This housing (120 a year) joins a laser cutting head's lens tube, gas supply and nozzle sensor to a lift block, and holds oxygen at 6 bar below the lens; heights are from its foot, distances from the beam axis. The lift block's face lies 31 mm behind and reaches from 14 to 58 mm high, with M4 threads 27 mm to each side at 24 and 48 mm; the 25.94 mm lens tube has a 23 x 1.5 O-ring 16 mm above its lower end and, from 31 to 53 mm above that end, an M30 x 1 thread, and the end must adjust from 25 to 35 mm high. Below sits a 44 mm square sensor flange with M3 screws on a 34 mm square, a 32 x 9 mm spigot that must be centred by 0.6 mm each way, and a 27 x 1.5 face O-ring; an amplifier needs M3 threads 22 mm to one side, 12 mm behind the axis, at 18 and 48 mm, the gas fitting is M5, and a lift overrun can load the housing with 500 N.

Everything lines up on the beam, so one block milled from 6061-T6 carries all the seats. It is 44 mm wide and 72 mm high, with 8 mm ears, 64 mm across, for the four M4 screws. An overrun puts about 125 N of shear on each. Its 31 mm lever tips the housing about an edge of the lift block's face, 34 mm from one pair of screws and 10 mm from the other, and adds 500 × 31 × 34 / (2 × (34² + 10²)) = 210 N of pull on each of the farther two: the upper ones if the load is downward, the lower ones if it is upward.

A 26 mm bore seals the lens tube. The M30 x 1 thread above it is 16 mm deep, and both are cut in one set-up to stay concentric. A 0.5 mm chamfer leads the O-ring in. The gas port enters at 18 mm, below the tube's lowest position, so gas always arrives under the lens.

At the foot a 33.2 mm recess gives the spigot its 0.6 mm of float. Four M4 threads around it take two set screws opposite two spring plungers. A 30 mm step, 1.2 mm deep, squeezes the 1.5 mm face ring. Gas pushes the sensor off with 0.6 × 707 = 424 N, or 106 N for each M3 screw.

CAD program (build123d, mm):

```python
"""Lens chamber. The lens tube screws into its top; the cutting gas enters under the lens; two screws and two plungers centre the sensor cone in its foot.

z is the height above the machine's floor, so the foot lies at z = 790; the beam runs along x = y = 0 and the lift block lies toward -x.
"""

import math
from build123d import *

PITCH = {3: 0.5, 4: 0.7, 5: 0.8, 6: 1, 8: 1.25, 12: 1.75, 16: 2}
CLEAR = {3: 3.4, 4: 4.5, 5: 5.5, 6: 6.6, 8: 9}
NUT_BLOCK_U = (-57, -31)
SLIDE_WIDE = 64
CHAMBER, CHAMBER_Z, EAR = 44, (790, 862), 8
EAR_SCREWS = [(y, z) for y in (-27, 27) for z in (814, 838)]
SENSOR_GRID = 34
GAS_PORT_Z = 808
AMPLIFIER_SCREWS = ((-12, 808), (-12, 838))
CONE_SPIGOT = (32, 9)
CONE_FLOAT = 0.6
LENS_TUBE = (26, 110)
FACE_SEAL = (30, 1.2)
FOCUS_THREAD = 30
FOCUS_THREAD_DEEP = 16
CENTRING_Z = CHAMBER_Z[0] + CONE_SPIGOT[1] / 2
ADD, CUT = Mode.ADD, Mode.SUBTRACT
ACROSS = {"x": Plane.YZ, "y": Plane.XZ, "z": Plane.XY}


def about(size, middle=0):
    return middle - size / 2, middle + size / 2


def grid(wide, high, middle=(0, 0)):
    return [(a, b) for a in about(wide, middle[0]) for b in about(high, middle[1])]


def rectangles(centres, wide, high, radius=0):
    with BuildSketch() as sketch:
        with Locations(*centres):
            RectangleRounded(wide, high, radius) if radius else Rectangle(wide, high)
    return sketch.sketch


def window(across, up, radius=0):
    return rectangles([(sum(across) / 2, sum(up) / 2)], abs(across[1] - across[0]), abs(up[1] - up[0]), radius)


def circles(centres, d):
    with BuildSketch() as sketch:
        with Locations(*centres):
            Circle(d / 2)
    return sketch.sketch


def prism(axis, sketch, span, mode=ADD):
    """Extrudes a sketch, drawn on the other two axes, over a span of this one."""
    low, high = sorted(span)
    plane = ACROSS[axis].offset(-high if axis == "y" else low)
    extrude(plane * sketch, amount=high - low, dir=plane.z_dir, mode=mode)


def block(x, y, z, mode=ADD):
    prism("z", window(x, y), z, mode)


def holes(axis, centres, d, span):
    prism(axis, circles(centres, d), span, CUT)


def bore(d, span):
    holes("z", [(0, 0)], d, span)


def tapped(axis, centres, m, mouth, depth):
    """Blind threads; the core hole runs three pitches further."""
    holes(axis, centres, m, (mouth, mouth + depth))
    holes(axis, centres, round(m - PITCH[m], 1), (mouth, mouth + depth + math.copysign(3 * PITCH[m], depth)))


def rims_of(part, d):
    """The round edges of a diameter, level by level."""
    return part.edges().filter_by(GeomType.CIRCLE).filter_by(lambda edge: math.isclose(edge.radius, d / 2)).group_by(Axis.Z)


back, half, (foot, top) = NUT_BLOCK_U[1], CHAMBER / 2, CHAMBER_Z
with BuildPart() as part:
    block((back, half), about(CHAMBER), CHAMBER_Z)
    block((back, back + EAR), about(SLIDE_WIDE), CHAMBER_Z)
    bore(LENS_TUBE[0], CHAMBER_Z)
    bore(FOCUS_THREAD, (top, top - FOCUS_THREAD_DEEP))
    bore(FOCUS_THREAD - 1, (top, top - FOCUS_THREAD_DEEP - 2))
    bore(CONE_SPIGOT[0] + 2 * CONE_FLOAT, (foot, foot + CONE_SPIGOT[1]))
    bore(FACE_SEAL[0], (foot, foot + CONE_SPIGOT[1] + FACE_SEAL[1]))
    chamfer(rims_of(part, LENS_TUBE[0])[-1], 0.5)
    holes("x", EAR_SCREWS, CLEAR[4], (back, back + EAR))
    holes("x", [(0, GAS_PORT_Z)], 5, (0, half))
    holes("x", [(0, CENTRING_Z)], 4, (back, half))
    holes("y", [(0, CENTRING_Z)], 4, about(CHAMBER))
    tapped("z", grid(SENSOR_GRID, SENSOR_GRID), 3, foot, 8)
    tapped("y", AMPLIFIER_SCREWS, 3, half, -7)

result = part.part
```
